In the mouth of a suction cup that lifts dusty cartons, this screen keeps cardboard scraps out of a 0.8 mm orifice above it without throttling the flow. A plastic rim with a clear bore of 13.6 mm is moulded round its edge, in a mould whose halves shut on the screen's faces, and may grip it out to 15 mm diameter. If the screen clogs it sees the full 75 kPa of vacuum across it; 36,000 are needed a year.

The holes must be smaller than the 0.8 mm orifice, so they are 0.5 mm. There are 36 of them, 7.1 mm² in all, 14 times the orifice's area, so many can block before the cup slows down.

At 36,000 a year a compound die pierces and blanks the disc from 0.3 mm stainless steel 304. The holes are wider than the sheet is thick, which keeps the punches sturdy. They lie on three rings 1.8 mm apart and end at 5.65 mm radius. That leaves a plain band of 1.15 mm inside the rim's bore for the mould to shut on, and 0.7 mm more for the rim to grip.

Clogged, the disc bends under 75 kPa with about 48 MPa, or 66 MPa between the holes, well below yield.

The part in FreeCAD (millimetres):

```python
"""Filter screen."""

import math

import FreeCAD as App
import Part
from FreeCAD import Vector


def ring_of(count, radius):
    return [Vector(radius * math.cos(2 * math.pi * k / count), radius * math.sin(2 * math.pi * k / count), 0) for k in range(count)]


SCREEN_D = 15
SCREEN_T = 0.3
SCREEN_HOLE, SCREEN_PITCH, SCREEN_RINGS = 0.5, 1.8, (1, 2, 3)  # finer than the orifice
SCREEN_HOLES = [spot for n in SCREEN_RINGS for spot in ring_of(6 * n, SCREEN_PITCH * n)]

screen = Part.makeCylinder(SCREEN_D / 2, SCREEN_T)
screen = screen.cut([Part.makeCylinder(SCREEN_HOLE / 2, SCREEN_T, spot) for spot in SCREEN_HOLES])

result = screen
Part.show(result)
```
